In a robot's base, a toothed belt runs on a pulley whose shaft stands upright, and nothing keeps the belt from creeping off the pulley's lower end. This part must hold it there. The pulley has 40 teeth of 5 mm pitch, 62.5 mm over the tips, and the belt's back runs at 66 mm diameter. Its lower end has a well 42 mm wide and 3.2 deep, with six M3 screws on a 35.5 mm circle that also clamp the pulley to the shaft. A cable sleeve of 27 mm passes through the middle, and a fixed plate lies 9 mm below the pulley's end. Four fixed hexagon posts, 7 mm across flats, carry the plate; they stand round the pulley on a 77 mm circle. The pulley turns at up to 2,800 rpm; the belt only leans on the part lightly. We need 1,500 a year.

A light, round part that spins at 2,800 rpm and carries almost no load suits turning from 6061 bar.

A hub of 41.8 mm drops into the pulley's 42 mm well and centres the flange. It is long enough to rest on the well's floor, which leaves the flange 0.1 mm off the pulley's end; the screws therefore clamp hub and pulley straight through. The six holes are 3.4 mm.

The rim is 67 mm across, 0.5 mm beyond the belt's back all round, so the belt can't climb over it. It can't grow much: the corners of the posts are 0.96 mm away. Its upper edge slopes away over the last 2 mm and leads the belt back onto the teeth. At 1.4 mm thick, with 3 mm screw heads below, it leaves 4.5 mm to the fixed plate. The 29 mm bore clears the cable sleeve by 1 mm all round.

The part in FreeCAD (millimetres):

```python
"""Belt flange, drawn upside down: z = 0 is the pulley's lower end, and +Z points down to the fixed plate."""

import math
import FreeCAD as App
import Part
from FreeCAD import Vector


def polar(r, degrees):
    return (r * math.cos(math.radians(degrees)), r * math.sin(math.radians(degrees)))


def ring(d, count):
    return [polar(d / 2, 360 * k / count) for k in range(count)]


CLEAR = {3: 3.4, 4: 4.5, 5: 5.5, 8: 9}  # ISO 273 medium
LEAD_IN = 0.5
SIZE_25 = {"bore": 29, "end_pcd": 35.5}
PULLEY_SCREWS = 6
PULLEY_WELL = 3.2

BELT_FLANGE_R, BELT_FLANGE_T = 33.5, 1.5  # under the J1 pulley, whose shaft is upright


def belt_flange_sizes():
    bore, well = SIZE_25["bore"] / 2, SIZE_25["end_pcd"] / 2 + 3.25
    return bore, well - 0.1


bore, hub = belt_flange_sizes()
profile = [
    (bore, -PULLEY_WELL),
    (hub, -PULLEY_WELL),
    (hub, 0.1),
    (BELT_FLANGE_R - 2, 0.1),
    (BELT_FLANGE_R, LEAD_IN),
    (BELT_FLANGE_R, BELT_FLANGE_T),
    (bore, BELT_FLANGE_T),
]
points = [Vector(r, 0, z) for r, z in profile]
section = Part.Face(Part.makePolygon(points + points[:1]))
flange = section.revolve(Vector(0, 0, 0), Vector(0, 0, 1), 360)

screws = [
    Part.makeCylinder(CLEAR[3] / 2, PULLEY_WELL + BELT_FLANGE_T + 2, Vector(x, y, -PULLEY_WELL - 1))
    for x, y in ring(SIZE_25["end_pcd"], PULLEY_SCREWS)
]

result = flange.cut(screws)
Part.show(result)
```
